We need a cover for the open end of a robot's shoulder drum, behind which a servo motor sits.

- The drum's end face is a ring, 216 mm outside and 190 mm inside.
- It has four M5 threads on a radius of 101 mm, 90° apart.
- The motor's end, 90 mm across, stands 26 mm out of the drum on its axis. Its leads bend round up to 25 mm out, as far as 85 mm from the axis.
- A 1.5 mm foam gasket lies on the ring and should end up 1 mm thick, however hard the screws are tightened.
- Socket-head screws are used, with heads 8.5 mm across.
- Chips and splashed coolant fall on it; knocks from workpieces are possible.
- Fitters remove it to reach the motor's plugs.
- Quantity: 1,000 a year.

At 1,000 a year a mould pays, and one shot gives the screw wells and the feet as well. I choose ABS, which is tough enough for knocks, with a wall of 3 mm.

The cap is 36 mm high. Inside, its top lies 34 mm from the drum's face with the gasket in place, which leaves 8 mm over the motor. The side leans in by 1 mm over 30 mm, so it leaves the mould. Inside, wall and top meet in a 6 mm radius.

The room leans in with the side, from 106 mm radius at the rim to 105 mm at its top, which leaves about 3 mm all round.

Each screw sits in a well, 11.5 mm wide at the bottom, that runs out through the rim, so the head lies low. Under each well a foot 9 mm across stands 1 mm proud. It meets the drum's face and fixes the gasket at 1 mm. With a plain 5.5 mm hole it would do so only up to about 1.5 N m on the screw: there the 33 mm² of ABS under the head reach their yield, some 45 MPa. The 5 N m that an M5 screw usually gets would crush them. So each screw hole is 7.5 mm wide and takes a pressed-in sleeve of hardened steel, 5.5 mm inside and 4 mm long, which carries the screw's force to the drum. Even at 9 kN, where an M5 screw of class 8.8 yields, the sleeve's 20 mm² bear only about 450 MPa. The rim is 218 mm across and overhangs the drum by 1 mm all round.

CAD program (CadQuery, mm):

```python
"""Shoulder cap. The underside of its rim is z = 0 and its top looks along +z; the drum's face lies at z = -1."""

import math
import cadquery as cq

CLEAR = {3: 3.4, 4: 4.5, 5: 5.5, 6: 6.6, 8: 9, 10: 11, 12: 13.5, 14: 15.5, 16: 18}
CAP_HEAD = {3: (5.5, 2.5), 4: (7, 3), 5: (8.5, 4), 6: (10, 5), 8: (13, 6), 10: (16, 8), 12: (18, 10), 14: (21, 12), 16: (24, 14)}  # ISO 4762: head, key
COVER_WALL = 3
FOAM_GAP = 1
COVER_FOOT = {4: 8, 5: 9}
SLEEVE_WALL = 1  # of the steel sleeve that is pressed in round each screw and carries its force
COVER_FILLET = COVER_WALL / 2
CAP_ROUND = 6
DRUM_RADIUS = 108
SCREW_SIZE = 5
SCREW_CIRCLE = DRUM_RADIUS - 7

radius = DRUM_RADIUS + 1
layers = [(0, 0), (30, 1), (34, 3), (36, 8)]  # height, inset
top = layers[-1][0]
well = CAP_HEAD[SCREW_SIZE][0] / 2 + COVER_FILLET


def spun(profile):
    """The solid of a half section (r, z) about Z."""
    return cq.Workplane("XZ").polyline(profile).close().revolve(360, (0, 0, 0), (0, 1, 0))


def boss(d, low, high):
    """A cylinder at each screw."""
    return (
        cq.Workplane("XY", origin=(0, 0, low))
        .polarArray(SCREW_CIRCLE, 0, 360, 4)
        .circle(d / 2)
        .extrude(high - low)
    )


def oblong(length, width, radius):
    return cq.Sketch().rect(length, width).vertices().fillet(radius)


def wells(grow, floor):
    """Each well runs out through the rim."""
    half = well + grow
    flare = 0.05 * top
    lower = oblong(2 * half + 16, 2 * half, half - 0.5)
    upper = oblong(2 * (half + flare) + 16, 2 * (half + flare), half - 0.5 + flare)
    shape = (
        cq.Workplane("XY", origin=(0, 0, floor))
        .placeSketch(lower, upper.moved(cq.Location(cq.Vector(0, 0, top + 1 - floor))))
        .loft(ruled=True)
        .faces("<Z")
        .edges()
        .fillet(COVER_FILLET)
        .val()
    )
    return (
        cq.Workplane("XY")
        .polarArray(SCREW_CIRCLE + 8, 0, 360, 4)
        .eachpoint(lambda loc: shape.moved(loc), True)
    )


def is_seam(edge):
    """Whether a well meets the wall or the top of the room in this edge."""
    center = edge.Center()
    on_wall = math.hypot(center.x, center.y) > radius - 4.5
    return edge.Length() < 50 and (center.z > 25 or on_wall)


# The outside of the cover, with a well and a foot for each screw
outside = (
    spun([(0, 0)] + [(radius - inset, height) for height, inset in layers] + [(0, top)])
    .cut(wells(0, COVER_WALL))
    .union(boss(COVER_FOOT[SCREW_SIZE], -FOAM_GAP, 0))
)

# The room in the cap: its wall meets its top in one radius
room_radius = radius - COVER_WALL
room_top = top - COVER_WALL
inside = (
    spun([(0, -1), (room_radius, -1), (room_radius - layers[1][1], room_top), (0, room_top)])
    .faces(">Z")
    .edges()
    .fillet(CAP_ROUND)
    .cut(wells(COVER_WALL - 0.5, -COVER_WALL))
    .edges()
    .filter(is_seam)
    .fillet(COVER_FILLET)
)

result = outside.cut(inside).cut(boss(CLEAR[SCREW_SIZE] + 2 * SLEEVE_WALL, -FOAM_GAP, COVER_WALL))
```
